Take the elbow axis of a polishing robot arm as datum, with y = 0 on the elbow's milled rear face. A motor 90 mm square and 165 mm long stands on that face with its axis 78 mm out at 50° above forward, and a 13 mm cable bundle comes out of a pipe on the elbow axis and is tied to the housing at y = 30; the housing surrounds both, is held by M6 threads at (70, -4), (107, 41), (21, 113) and (-16, 68), and ends at y = 120 in a rim for a cover that spans x = -98 to 133 and z = -57 to 140 and is held by M5 screws at (89, 16), (-32, -44), (-66, 94) and (-6, 128). From there the cables return through a 34 mm conduit at (-67, -22), whose M32 x 1.5 fitting points back toward the elbow, the motor's heat must get out, the only load is the pull of the conduit and the cables, and the yearly need is 1,200.

The housing is a short tube round the motor with a wider flange at its end, because the cover and the conduit reach beyond the motor. A sand casting in A356 makes both in one piece. It parts at the flange, and one core runs right through it.

The tube's wall is 6 mm at its foot and, with the draft outside, 8.4 mm at the flange. It follows the motor, turned by 50°. At its foot four pillars, only 9 mm high after milling, take the M6 screws, so these are short and go in from the open end.

The flange is 12 mm thick, 10 mm at the conduit's seat, and overhangs the tube, which leaves the conduit fitting a thread and a milled seat outside the motor room. A slot of 19 x 60 mm through the same overhang vents the motor. It also lets dust in, so motor and plugs must be sealed. The plugs chosen so far, plain Mini-Fit and Micro-Fit, are not, and polishing dust can reach the motor's 200 V contacts through them. The designer of the motor's wiring is therefore asked for a sealed motor with dust-tight sockets and plugs, IP65 when mated. The plugs may be 25 mm thick, as there are 78 - 45 - 6.5 = 26.5 mm between the motor's side and the cables. The slot is milled, not cast. The program below mills it already, but the motor doesn't have these plugs yet. Until it does, the castings wait unmilled, as a housing without the slot would keep the motor's heat in.

The part in CadQuery (millimetres):

```python
"""Rear housing. Here the elbow's milled rear face is at y = 16, not 0, so every y is 16 more than in the brief; x and z are the same."""

import math
import cadquery as cq

CENTRE = (0, 0)


def polar(radius, angle, about=CENTRE):
    return about[0] + radius * math.cos(math.radians(angle)), about[1] + radius * math.sin(math.radians(angle))


def bearing_to(a, b):
    return math.degrees(math.atan2(b[1] - a[1], b[0] - a[0]))


def box(u0, v0, u1, v1):
    return [(u0, v0), (u1, v0), (u1, v1), (u0, v1)]


def inset(corners, by):
    """The corners of an anticlockwise outline with every side moved inward."""
    moved = []
    for before, here, after in zip(corners[-1:] + corners[:-1], corners, corners[1:] + corners[:1]):
        a, b = polar(1, bearing_to(before, here) + 90), polar(1, bearing_to(here, after) + 90)
        k = by / (1 + a[0] * b[0] + a[1] * b[1])
        moved.append((here[0] + k * (a[0] + b[0]), here[1] + k * (a[1] + b[1])))
    return moved


def swung(corners, angle):
    return [polar(math.hypot(*corner), bearing_to(CENTRE, corner) + angle) for corner in corners]


J3_MOTOR_FACE = 16
REAR_SHOULDER = 126
REAR_SEAM = 136
J3_MOTOR_ANGLE = 50
REAR_NECK = swung([(-40, -34), (16, -70), (114, -70), (134, -52), (134, 52), (114, 70), (16, 70), (-40, 20)], J3_MOTOR_ANGLE)
REAR_CAP = [(-80, -54), (10, -57), (70, -37), (133, 40), (128, 76), (52, 140), (-48, 140), (-84, 92), (-98, -24)]
CONDUIT_START = (-67, -22)
REAR_VENT, CONDUIT_GUARD = box(-69, 20, -50, 80), [(-70, -51.5), (0, -51.5), (-22, -30), (-26, -46.5), (-70, -46.5)]
BUNDLE = 13
REAR_TIE = cq.Plane(origin=(0, 46, 0), xDir=(0, 0, -1), normal=(0, 1, 0))
DRAFT = 0.022  # slope of cast walls from the parting of their mould, 1.25 degrees

REAR_SCREWS = swung(box(42, -56, 100, 56), J3_MOTOR_ANGLE)  # M6
REAR_SCREW_HEAD = J3_MOTOR_FACE + 9
REAR_COVER_SCREWS = [(89, 16), (-32, -44), (-66, 94), (-6, 128)]  # M5


def level(y):
    return cq.Workplane("XZ", origin=(0, y, 0))


def outline(corners, radius):
    return cq.Sketch().polygon(corners + corners[:1]).vertices().fillet(radius).reset()


def rods(spots, d, start, end):
    """Cylinders between two levels."""
    return level(start).pushPoints(spots).circle(d / 2).extrude(start - end)


def slab(corners, start, end, radius):
    return level(start).placeSketch(outline(corners, radius)).extrude(start - end)


def lofted(start, first, end, last, radius):
    """A body between the outlines at two levels."""
    top = outline(last, radius).moved(cq.Location(cq.Vector(0, 0, start - end)))
    return level(start).placeSketch(outline(first, radius), top).loft(ruled=True)


def drafted(corners, narrow, wide, radius):
    """A cast slab that has its outline at level narrow."""
    return lofted(narrow, corners, wide, inset(corners, -DRAFT * abs(wide - narrow)), radius)


def tie_bar(place, bundle, start, end):
    """A bar across the harness, with a tongue along it for a cable tie."""
    r = bundle / 2
    bar = (
        cq.Workplane(place).workplane(offset=8).moveTo(r, start)
        .box(9, end - start, 12, centered=False)
        .edges("|X").fillet(3)
    )
    tongue = (
        cq.Workplane(place).workplane(offset=-9).moveTo(r + 0.5, -5)
        .box(8, 10, 23, centered=False)
        .edges("|Y").fillet(3)
    )
    return bar.union(tongue)


def rear_housing_casting():
    room = (
        slab(inset(REAR_NECK, 6), J3_MOTOR_FACE - 1, REAR_SEAM + 1, 10)
        .cut(rods(REAR_SCREWS, 20, J3_MOTOR_FACE - 2, REAR_SCREW_HEAD + 2))
        .cut(rods(REAR_COVER_SCREWS[:1], 18, REAR_SEAM - 16, REAR_SEAM + 2))
        .cut(tie_bar(REAR_TIE, BUNDLE, -10, 60))
    )
    cap = (
        lofted(REAR_SHOULDER - 2, inset(REAR_CAP, 0.3), REAR_SEAM, REAR_CAP, 24)
        .faces("<Y").edges().fillet(3)
    )
    boss = cq.Solid.makeCone(8, 7, 6)
    bosses = level(REAR_SHOULDER).pushPoints(REAR_COVER_SCREWS[1:]).eachpoint(lambda loc: boss.moved(loc), True)
    return (
        drafted(REAR_NECK, J3_MOTOR_FACE, REAR_SHOULDER + 4, 16)
        .union(drafted(CONDUIT_GUARD, J3_MOTOR_FACE, REAR_SHOULDER + 4, 2))
        .union(cap)
        .union(bosses)
        .cut(room)
    )


result = (
    rear_housing_casting()
    # clearance holes of the rear screws
    .cut(rods(REAR_SCREWS, 6.6, J3_MOTOR_FACE, REAR_SCREW_HEAD))
    # conduit: spot face inside, M32 x 1.5 thread from the seam
    .cut(rods([CONDUIT_START], 42, REAR_SHOULDER - 3, REAR_SHOULDER))
    .cut(slab(REAR_VENT, REAR_SEAM, REAR_SHOULDER - 3, 9))
    .cut(rods([CONDUIT_START], 32, REAR_SEAM, REAR_SEAM - 13))
    # seats of the rear screws
    .cut(rods(REAR_SCREWS, 12, REAR_SCREW_HEAD + 2, REAR_SCREW_HEAD))
    # M5 threads of the cover screws and their core holes
    .cut(rods(REAR_COVER_SCREWS, 5, REAR_SEAM, REAR_SEAM - 10))
    .cut(rods(REAR_COVER_SCREWS, 4.2, REAR_SEAM - 10, REAR_SEAM - 11.6))
)
```
